When a tapping head backs out, this sleeve is the sun gear: three planets turn it and it turns a sliding driver. It delivers 6 N m, and runs at up to 3,500 rpm against the machine's direction.

All positions are from the front face of its ball bearing, plus toward the machine.

- Ball bearing: bore 17 mm, 5 mm wide. Its outer ring, 20.2 mm inside, stands still.
- Planets: 18 teeth, module 0.5, 20 degrees, on a 16.5 mm radius, from 5.6 to 11.6. The carrier's bore round the sleeve is 26 mm.
- Spindle: 11.96 mm, passes through and often turns the other way.
- Driver: body 16.5 mm, with three lugs of 1.75 mm radius centred on an 8.25 mm radius and run into the body with 1.6 mm fillets. It lies from 13.5 to 19.5 and must be able to retreat 2 mm toward the tap.
- Driver spring: 16 mm outside, 7 mm long, in front of the driver.
- Thrust washer: at 19.5; the driver rests on it, the sleeve must not.

Greased every 500 hours. We build 1,500 heads a year, one sleeve in each.

The planets' radius leaves a 24 mm pitch circle, so the sun has 48 teeth. It carries 6 N m / 12 mm = 500 N, or 167 N per planet if they share evenly. Bending in the sun's teeth is 167 / (6 × 0.5 × 0.40) = 139 MPa, which suits 16MnCr5, turned, hobbed, case-hardened and ground.

The hob needs a free way past the teeth. Their root is 22.75 mm, so the skirt behind is 22.5 mm and the shoulder in front 19.5 mm. That shoulder also holds the teeth 0.5 mm off the bearing's still outer ring.

The bearing seat is 17.01 mm, a light press. The 12.5 mm bore stays clear of the spindle, which often turns the other way.

The pocket is 16.75 mm wide, with its floor at 6.5 mm for the spring. Three lug slots end at 11.5 mm, which stops the driver after 2 mm. They leave 1.1 mm of skirt outside them. The sleeve ends at 19.2 mm, so the driver meets the thrust washer first.

The part in CadQuery (millimetres):

```python
"""Reversing sleeve."""

import math
import cadquery as cq

BREAK = 0.3  # broken edges
FREE = 0.25  # play of hardened faces that are not ground
MODULE, PRESSURE_ANGLE, BACKLASH = 0.5, 20, 0.04
SUN_TEETH = 48
SUN_D = MODULE * (SUN_TEETH + 2)
END_PLAY = 0.1  # of the carrier, each way
BALL_BORE = 17
BALL_W = 5
BALL_FIT = 0.01
DOGS = 3
CUSHION = 2
DRIVER_D = 16.5
REVERSE_L = 6
LUG_R, LUG_ROOT, LUG_ANGLE = 1.75, 1.6, 80
DRIVER_SPRING = dict(wire=0.9, outer=16, active_coils=2, free_length=12, fitted_length=7)
POCKET_D = DRIVER_D + FREE
Z_SUN = 7
Z_REVERSE = 20.5
Z_THRUST = Z_REVERSE + REVERSE_L
SPINDLE_D = 12
SUN_FACE, SUN_SKIRT_D, SUN_L = (5.5, 12), 22.5, Z_THRUST - Z_SUN - 3 * END_PLAY
SUN_FLOOR, SUN_GROOVE = Z_REVERSE - Z_SUN - DRIVER_SPRING["fitted_length"], Z_REVERSE - Z_SUN - CUSHION
SUN_OUT = [(BALL_BORE + BALL_FIT, 0), (BALL_BORE + BALL_FIT, BALL_W), (BALL_BORE + 2.5, BALL_W), (BALL_BORE + 2.5, SUN_FACE[0]), (SUN_D, SUN_FACE[0]),
           (SUN_D, SUN_FACE[1]), (SUN_SKIRT_D, SUN_FACE[1]), (SUN_SKIRT_D, SUN_L)]
SUN_IN = [(SPINDLE_D + 0.5, 0), (SPINDLE_D + 0.5, SUN_FLOOR), (POCKET_D, SUN_FLOOR), (POCKET_D, SUN_L)]


def gear(teeth, tip_d, root_d, thinner=BACKLASH):
    """Outline of an involute gear with a tooth on +x."""
    pitch_r, pressure = MODULE * teeth / 2, math.radians(PRESSURE_ANGLE)
    base_r = pitch_r * math.cos(pressure)
    root_r, tip_r = root_d / 2, tip_d / 2

    def polar(r, angle):
        return r * math.cos(angle), r * math.sin(angle)

    def flank(r, side, turn):
        roll = math.acos(min(1, base_r / r))
        half = (math.pi * MODULE / 2 - thinner) / (2 * pitch_r) + math.tan(pressure) - pressure - math.tan(roll) + roll
        return polar(r, turn + side * half)

    pitch = 2 * math.pi / teeth
    outline = cq.Workplane("XY").moveTo(*flank(root_r, -1, 0))
    for turn in [pitch * i for i in range(teeth)]:
        outline = (
            outline
            .threePointArc(flank(pitch_r, -1, turn), flank(tip_r, -1, turn))
            .threePointArc(polar(tip_r, turn), flank(tip_r, 1, turn))
            .threePointArc(flank(pitch_r, 1, turn), flank(root_r, 1, turn))
            .threePointArc(polar(root_r, turn + pitch / 2), flank(root_r, -1, turn + pitch))
        )
    return outline.close()


def lugged(play=0, angle=LUG_ANGLE):
    """Outline of a driver with its three lugs, or with play, of the pocket that it slides in."""
    return (
        cq.Sketch()
        .circle((DRIVER_D + play) / 2)
        .parray(DRIVER_D / 2, angle, 360, DOGS)
        .circle(LUG_R + play / 2)
        .reset()
        .clean()
        .vertices()
        .fillet(LUG_ROOT - play / 2)
    )


sleeve = (
    cq.Workplane("XZ")
    .polyline([(d / 2, z) for d, z in SUN_OUT + SUN_IN[::-1]])
    .close()
    .revolve(360, (0, 0), (0, 1))
)
sleeve = sleeve.faces("<Z").edges(cq.selectors.RadiusNthSelector(-1)).chamfer(BREAK)
sleeve = sleeve.faces(">Z").edges(cq.selectors.RadiusNthSelector(-1)).chamfer(BREAK)

tooth_gaps = (
    cq.Workplane("XY", origin=(0, 0, SUN_FACE[0]))
    .circle(SUN_D)
    .extrude(SUN_FACE[1] - SUN_FACE[0])
    .cut(gear(SUN_TEETH, SUN_D, SUN_D - 4.5 * MODULE).extrude(SUN_L))
)
pocket = (
    cq.Workplane("XY", origin=(0, 0, SUN_GROOVE))
    .placeSketch(lugged(FREE))
    .extrude(SUN_L - SUN_GROOVE)
)

result = sleeve.cut(tooth_gaps).cut(pocket)
```
